A yoke that beats a toy pony's wings has to rise and fall 1.5 mm from its middle position once in every turn of the leg crankshaft. The piece that moves it sits on that shaft, 3 mm across with a flat 1 mm from its axis, and has 2.6 mm of length. At one end a coil spring 6.2 mm across presses on it with about 4 N. At the other end it butts on a crank's hub, 4.8 mm across, and here the 1.6 mm thick yoke rides; it floats a little along the shaft and must never catch on that hub. Speed is 94 rpm, with light grease. 100,000 pieces a year.

The hub next door fixes the cam's size. With a throw of 1.5 mm, the low side of the cam must still stand above the hub's radius of 2.4 mm, or the yoke could drop over the edge. That needs at least 2 x (1.5 + 2.4) = 7.8 mm; I take 8 mm, and the hub stays covered all the way round.

The throw points away from the shaft's flat. The hole is shallowest on the cam's thin side that way, and 1.3 mm of wall remains where a round hole would leave 1.0 mm.

The cam is 1.7 mm long, which gives the yoke 0.1 mm to move. Behind it a flange 12 mm across and 0.9 mm thick seats the spring and keeps the yoke off it. Acetal slides well on a plastic yoke, and the piece moulds in two plates, parted on the flange's back. The bore is 0.05 mm under size, so it holds while the rest is stacked.

The part in CadQuery (millimetres):

```python
"""Eccentric."""

import cadquery as cq

GRIP = 0.05
LEAD_IN = 0.3
BAR_D = 3
BAR_FLAT = 1
CAM_Y = (2.9, 3.8, 5.5)
CAM_D = 8
LIFT = 1.5


def yrod(at, y0, y1, d):
    return cq.Workplane("XZ", origin=(at[0], y0, at[1])).circle(d / 2).extrude(y0 - y1)


def bar_hole(y0, y1):
    """A pressed seat on the crankshaft, from its mouth at y0."""
    r, flat = (BAR_D - GRIP) / 2, BAR_FLAT - GRIP / 2
    bore = (
        cq.Workplane("XY")
        .polyline([(0, y0), (r + LEAD_IN, y0), (r, y0 + LEAD_IN), (r, y1), (0, y1)])
        .close()
        .revolve(360, (0, 0, 0), (0, 1, 0))
    )
    key = (
        cq.Workplane("XY")
        .polyline([(-flat - LEAD_IN, y0), (-flat, y0 + LEAD_IN), (-flat, y1), (-4, y1), (-4, y0)])
        .close()
        .extrude(4, both=True)
    )
    return bore.cut(key)


cam = (
    yrod((0, 0), CAM_Y[0], CAM_Y[1], CAM_D + 2 * LIFT + 1)
    .union(yrod((LIFT, 0), CAM_Y[1], CAM_Y[2], CAM_D))
    .cut(bar_hole(CAM_Y[0], CAM_Y[2]))
)

result = cam
```
